Each of our 500,000 micro servos a year needs a label that names it and covers the lower joint of its case. It goes on one wide face, 20.2 mm long and 12.6 mm high below the mounting ears. The vertical corners are rounded by 0.7 mm, and a screw notch cuts into one lower corner. The joint runs straight across, 4.3 mm above the base, and the two mouldings taper away from each other there by half a degree each.

The case is 8.5 mm thick and must still pass a 9 mm opening with the label on. Hands, grease and damp air will reach it. The case is nylon.

The opening leaves 0.5 mm in all, so the label must be thin. I use self-adhesive PET film, 0.1 mm thick, which brings the case to 8.6 mm. PET resists grease and damp, and film this thin follows the slight change of angle at the joint.

The blank is 15.6 x 10 mm. Its length stays clear of the rounded corners and the screw notch, where an edge would lift. Its height lets it cross the joint with adhesive on both mouldings and still leaves room for print. The corners have a 0.5 mm radius, because sharp ones peel first.

Die cutting from a web suits a plain outline at this volume, and the labels can go straight from the roll to the line.

CAD program (CadQuery, mm):

```python
"""Label. Self-adhesive film over the lower seam."""

import cadquery as cq

LABEL_L = 15.6
LABEL_W = 10.0
LABEL_T = 0.1
LABEL_R = 0.5

result = (
    cq.Workplane("XY")
    .rect(LABEL_L, LABEL_W)
    .extrude(LABEL_T)
    .edges("|Z")
    .fillet(LABEL_R)
)
```
